- Connects one end of a row of D cells to the supply lead in a barrier's battery box. One copy meets a cell's plus pole (9.5 mm wide). Another carries a soldered coil spring, 11 mm wide, against a minus end.
- Datum: the top of a plastic wall, 3 mm thick there and 3.3 mm thick 17 mm further down.
- Cell axis: 9 mm below the datum, square to the wall.
- Ribs on the wall's cell side leave about 15 mm of width.
- A rib of the lid comes down to 0.6 mm above the datum.
- Behind the wall, 20 mm are free for the lead, whose cores are 1.6 mm over the insulation.
- Push from the cells: 8 to 15 N. Current: about 1.3 A.
- Solder heat must not reach the plastic.
- 40,000 a year, two per barrier.

The wall can take the cells' 15 N, so the contact needn't be springy. It is a rigid clip of 0.4 mm DC01, stamped, formed and then nickel-plated, which solders well and resists corrosion.

The clip hangs over the wall. Its inside gap of 3.3 mm slips easily over the 3 mm top and closes up on the drafted wall near the end of the long leg. That leg is 17 mm long and 14 mm wide, so it covers the pole or the spring round the cell's axis and fits between the ribs. One shape therefore serves both ends. The lid's rib, 0.2 mm above the clip, keeps it from climbing off.

The back leg is 10 mm long and ends in a tag that stands 5 mm out from the wall. The tag has a 1.5 mm hole for the lead's core. The wire is soldered in before the clip is fitted, so the plastic never sees the heat.

The model, in OpenSCAD:

```openscad
// End contact.

$fn = 96;

CONTACT_T = 0.4;
CONTACT_W = 14;
CONTACT_R = 0.5;
CONTACT_GAP = 3.3;
CONTACT_FACE = 17;
CONTACT_BACK = 10;
TAG = 5;
TAG_HOLE = [0, -5, -CONTACT_BACK];

// Points of an arc about c, from angle a to angle b.
function arc(c, r, a, b) =
    let (n = ceil($fn * abs(b - a) / 360))
    [for (i = [0:n]) let (t = a + (b - a) * i / n) c + r * [cos(t), sin(t)]];

// A rigid clip that hangs on the wall's top. Its face, toward +Y, lies on the wall, and takes a cell's plus pole or carries a spring.
module contact(width) {
    leg = (CONTACT_GAP + CONTACT_T) / 2;
    half = CONTACT_T / 2;
    inner = leg - half;
    outer = leg + half;

    // centres of the bends, each shared by its inside and outside
    top_back = [-inner + CONTACT_R, -CONTACT_R];
    top_face = [inner - CONTACT_R, -CONTACT_R];
    tag_bend = [-outer - CONTACT_R, -CONTACT_BACK + half + CONTACT_R];

    translate([-width / 2, 0, 0])
        rotate([90, 0, 90])
            linear_extrude(width)
                polygon(concat(
                    [[-leg - TAG, -CONTACT_BACK + half]],
                    arc(tag_bend, CONTACT_R, -90, 0),
                    arc(top_back, CONTACT_R + CONTACT_T, 180, 90),
                    arc(top_face, CONTACT_R + CONTACT_T, 90, 0),
                    [[outer, -CONTACT_FACE], [inner, -CONTACT_FACE]],
                    arc(top_face, CONTACT_R, 0, 90),
                    arc(top_back, CONTACT_R, 90, 180),
                    arc(tag_bend, CONTACT_R + CONTACT_T, 0, -90),
                    [[-leg - TAG, -CONTACT_BACK - half]]
                ));
}

// the wire is soldered in before the clip is fitted
module tag_hole() {
    translate(TAG_HOLE)
        cylinder(h = 2 * CONTACT_T, r = 0.75, center = true);
}

difference() {
    contact(CONTACT_W);
    tag_hole();
}
```
